The drive of a heaving seat lies in a bay in its base, and this part closes the bay's front and top against fingers. Widths are from the centreline, depths from the front sill's face, heights from the floor. The sill has a slot for M5 nuts at height 45. At the rear a flange at height 178 has M5 nuts at depth 804, at 0 and 380 mm to each side. Column housings stand at ±445 from depth 20, wall panels at ±438 from depth 90, with screw heads in to ±435, front fascias at ±453. On the sill at ±431, depth 20, stand guard pillars 25 mm thick, up to height 175; they shut the finger gap between the cover's front and the housings. The motor reaches height 175, back to depth 414; the seat frame comes down to 183. Couplings turn close to the housings, at depths 37 to 103. Nobody stands on it, but it must come off for service. Five a year.

Between motor and seat frame there are 8 mm, so the lid is one 2 mm sheet with its top at 180: 3 mm clear on either side. Front and lid are one piece of 5052, laser-cut and folded once along the front edge.

A plain sheet resting only at front and rear, 790 mm apart, would sag about 6 mm by its own weight and lie on the motor. I fold a 20 mm rim down along each side, which supports the other two edges and brings the sag to about 2 mm. The rims stand at ±434, inside the wall panels.

Over the couplings the lid widens to ±443, a brow that leaves 2 mm to the housings; it stops at depth 88, just before the panels. The front has ears out to ±452 that cover the corner and take the outer screws. Four M5 screws hold the front and three the rear, all reached from outside. With the seat raised and resting on blocks to either side of the cover, and these screws out, the cover is lifted 20 mm, so that its rims pass over the guard pillars, and slides out forwards.

The model, in CadQuery:

```python
"""Drive cover. Front and lid of the bay that holds motor, gearbox and link shafts; its wide brow keeps fingers from the couplings, and two rims keep it from sagging.

y = 0 is the front's outer face, 2 mm before the sill's face, and z = 0 its lower edge, 28 mm above the floor."""

import cadquery as cq

CLEAR = {3: 3.4, 4: 4.5, 5: 5.5, 6: 6.6, 8: 9}
CELL = 40
BASE_BOTTOM = 25
BASE_FRONT = -20
BASE_REAR = 800
SILL_Z = BASE_BOTTOM + CELL / 2
SHEET = 2
SHEET_BEND = 2
SKIRT_BOTTOM = 28
COVER_TOP, COVER_HALF, COVER_EAR = 180, 430, 452
COVER_BROW, COVER_BROW_REACH = 443, 90
COVER_RIM, COVER_RIM_YS = 20, (100, 780)
COVER_SCREW_XS, LID_SCREW_XS, SOCKET_FLANGE = (-440, -120, 120, 440), (-380, 0, 380), 30


def folded_angle(half, height, reach):
    """A sheet that stands on the xz plane, up to height, and is folded over towards +y."""
    outer = SHEET_BEND + SHEET
    return (
        cq.Workplane("YZ")
        .moveTo(0, 0)
        .lineTo(SHEET, 0)
        .lineTo(SHEET, height - outer)
        .tangentArcPoint((outer, height - SHEET), relative=False)
        .lineTo(reach, height - SHEET)
        .lineTo(reach, height)
        .lineTo(outer, height)
        .tangentArcPoint((0, height - outer), relative=False)
        .close()
        .extrude(half, both=True)
    )


COVER_HEIGHT, COVER_REACH = COVER_TOP - SKIRT_BOTTOM, BASE_REAR - BASE_FRONT + 2 * SHEET
COVER_EAR_TOP = COVER_HEIGHT - SHEET - SHEET_BEND - 2
LID_SCREW_Y = BASE_REAR + SHEET - SOCKET_FLANGE / 2 - 3
COVER_FRONT_HOLES = [(x, SILL_Z - SKIRT_BOTTOM) for x in COVER_SCREW_XS]
COVER_TOP_HOLES = [(x, LID_SCREW_Y - BASE_FRONT + SHEET) for x in LID_SCREW_XS]

corner, (start, end) = SHEET + SHEET_BEND, COVER_RIM_YS
rim = (
    cq.Workplane("XZ", origin=(COVER_HALF, start, COVER_HEIGHT))
    .moveTo(-SHEET, 0)
    .lineTo(0, 0)
    .tangentArcPoint((corner, -corner), relative=False)
    .lineTo(corner, -COVER_RIM)
    .lineTo(SHEET_BEND, -COVER_RIM)
    .lineTo(SHEET_BEND, -corner)
    .tangentArcPoint((0, -SHEET), relative=False)
    .lineTo(-SHEET, -SHEET)
    .close()
    .extrude(start - end)
)
ears = cq.Workplane("XY").box(2 * COVER_EAR, SHEET, COVER_EAR_TOP, centered=(True, False, False))

cover = (
    folded_angle(COVER_HALF, COVER_HEIGHT, COVER_REACH)
    .union(folded_angle(COVER_BROW, COVER_HEIGHT, COVER_BROW_REACH))
    .union(rim)
    .union(rim.mirror("YZ"))
    .union(ears)
)
cover = (
    cover.copyWorkplane(cq.Workplane("XZ"))
    .pushPoints(COVER_FRONT_HOLES)
    .hole(CLEAR[5], SHEET)
)
cover = (
    cover.copyWorkplane(cq.Workplane("XY", origin=(0, 0, COVER_HEIGHT)))
    .pushPoints(COVER_TOP_HOLES)
    .hole(CLEAR[5], SHEET)
)

result = cover
```
